Design the side wall of a lifting carriage that straddles a square column and carries a folding arm. One shape should serve left and right, 80 a year. Datum: the column's axis and the floor, carriage lowered.

- Two link-pin bosses with 68 mm spigots: 380 mm ahead at 420 mm height, and 250 ahead at 720. Up to 45 kN each at this wall.
- Two bronze guide pads, 220 × 100 mm with 6 mm corner radii, pass through it on the axis at heights 235 and 1,028.
- Pad covers, 12 mm thick, take M12 × 30 screws 68 mm above and below each pad's centre: lower 80 ahead, 45 and 170 behind; upper 112 ahead and 160 behind.
- Cross plates, 171.5 to 196.5 mm ahead and behind, at heights 145 to 445 and 870 to 1,170.
- A shelf, 171.5 to 235 behind, at 445 to 475.
- Two hydraulic pipes, which follow the front, top and rear edges and are clamped to the first two.
- Two of the arm's cross members, which span both walls close in front. Arm folded, they are a 101.6 mm tube with its axis 380 ahead at 560, and a flat brace 274 to 294 ahead at 1,170 to 1,290. Both swing forward from there.

The turntable's face is at 136 mm. A grease nipple stands 10.5 mm above it, 234 behind, under the right-hand wall.

Everything here lies in one plane, so this is a flat plate: 25 mm S355, laser cut, with the pad windows and boss holes milled to size and the M12 holes drilled and tapped afterwards. Being flat and drilled through, it turns over for the other side.

Four of the M12 holes lie too near the rear cross plates. The lower two, 170 behind, overlap the plate's end by 4.5 mm once tapped, and the upper two, 160 behind, are 5.5 mm from it, so the inside welds would run into them. Tap these holes before welding, and stop the inside welds 10 mm short of each. The screws go only 18 mm deep, so they don't touch the cross plate.

The lower front reaches forward as a foot to hold the lower boss, then steps back for the upper one. The step also leaves the arm's tube 14 mm of room behind it and 24 mm below. About 31 mm of steel stays round each 68.4 mm hole. With 45 kN on 68.4 × 25 mm the bearing pressure is only 26 MPa; the thickness is there for stiffness and for the welds to the cross plates. The upper front cross plate stands 1.5 mm proud of this wall's front edge, which leaves no ledge for a fillet outside: its designer is asked for an 8 mm bevel on the outer edge of both ends, and the weld fills that corner. The 0.4 mm over the spigot lets the boss drop in before welding.

The pad windows are 220.6 × 100.6 mm, 0.3 mm clear all round, so a pad slides in from outside but can't rock. A laser's cut through 25 mm can lean and wander by as much as that, so the windows and the boss holes are cut 2 mm small all round and then milled. The model shows them finished, as the pads and spigots need them; the laser's drawing has the windows at 216.6 × 96.6 mm and the boss holes at 64.4 mm. It leaves out the M12 holes, which are drilled. The model has these at 10.2 mm, since a full 12 mm would leave nothing to tap. The bottom edge is at 145 mm, 9 mm above the turntable. The grease nipple is taller than that gap, but the 15 mm radius on the rear corner clears it by over 3 mm. The top slopes back at 31°, so the pipes cross it in gentle bends.

The model, in build123d:

```python
"""Carriage side, drawn lying flat: x runs back from the column's axis, y up from the floor."""

import math
from build123d import *

PLATE = 25
WELD_GAP = 0.4  # round a spigot that is welded into a cut hole
TAP_DRILL = 10.2  # for M12, tapped before welding
BOSS_SPIGOT = 68
PAD_L = 220
PAD_H = 100
CARRIAGE_Z, CARRIAGE_TOP = 145, 1345
PAD_Z = (235, 1028)
UPPER_COVER_SCREWS = [(x, z) for x in (-112, 160) for z in (-68, 68)]
LOWER_COVER_SCREWS = [(x, z) for x in (-80, 45, 170) for z in (-68, 68)]
SHOULDER = (-73, CARRIAGE_TOP)
BACK_CORNER = (305, 1115)
CARRIAGE_FRONT = -195
LINK = 940
ELBOW_X, ELBOW_Z, ELBOW_TOP, ELBOW_BOTTOM, ELBOW_DROP = -485, 1660, 470, 210, 300


def plus(a, b):
    return a[0] + b[0], a[1] + b[1]


def trace(corners, closed=True):
    """Lines through corners (x, y), with an arc where one is (x, y, radius)."""
    points, stops = [Vector(c[0], c[1]) for c in corners], []
    for k, (corner, p) in enumerate(zip(corners, points)):
        if len(corner) < 3 or not corner[2]:
            stops.append((p, None, p))
            continue
        back, ahead = (points[k - 1] - p).normalized(), (points[(k + 1) % len(points)] - p).normalized()
        half, r = math.radians(back.get_angle(ahead)) / 2, corner[2]
        stops.append((p + back * (r / math.tan(half)), p + (back + ahead).normalized() * (r / math.sin(half) - r), p + ahead * (r / math.tan(half))))
    edges = []
    for k, (start, middle, end) in enumerate(stops):
        if middle is not None:
            edges.append(Edge.make_three_point_arc(start, middle, end))
        following = stops[(k + 1) % len(stops)][0]
        if (closed or k < len(stops) - 1) and (following - end).length > 1e-6:
            edges.append(Edge.make_line(end, following))
    return edges


def face_of(edges):
    face = Face(Wire(edges))
    return face if face.normal_at().Z > 0 else -face


def outline(*corners):
    return face_of(trace(corners))


def holes(d, points, top=None, depth=None):
    """Holes along z: through, or down from a height."""
    with Locations(*[(x, y, 0 if top is None else top - depth / 2) for x, y in points]):
        Cylinder(d / 2, depth or 5000, mode=Mode.SUBTRACT)


UPPER_INNER = (ELBOW_X + ELBOW_TOP / 2, ELBOW_Z - LINK)
LOWER_INNER = (ELBOW_X + ELBOW_BOTTOM / 2, ELBOW_Z - ELBOW_DROP - LINK)


def around(centres, pattern):
    return [plus(c, p) for c in centres for p in pattern]


with BuildPart() as side:
    extrude(outline((-410, CARRIAGE_Z, 15), (235, CARRIAGE_Z, 15), (235, 716, 80), (BACK_CORNER[0], 852, 80), (*BACK_CORNER, 30), (*SHOULDER, 60), (CARRIAGE_FRONT, CARRIAGE_TOP, 15), (CARRIAGE_FRONT, 850, 40),
                    (-315, 770, 65), (-315, 485, 25), (-445, 485, 65), (-445, 330, 65)), PLATE)
    with BuildSketch():  # finished size: here and in the boss holes, the laser leaves 2 mm all round for the mill
        with Locations(*[(0, z) for z in PAD_Z]):
            RectangleRounded(PAD_L + 0.6, PAD_H + 0.6, 5)
    extrude(amount=PLATE, mode=Mode.SUBTRACT)
    holes(BOSS_SPIGOT + WELD_GAP, [LOWER_INNER, UPPER_INNER])
    holes(TAP_DRILL, around([(0, PAD_Z[0])], LOWER_COVER_SCREWS) + around([(0, PAD_Z[1])], UPPER_COVER_SCREWS))

result = side.part
```
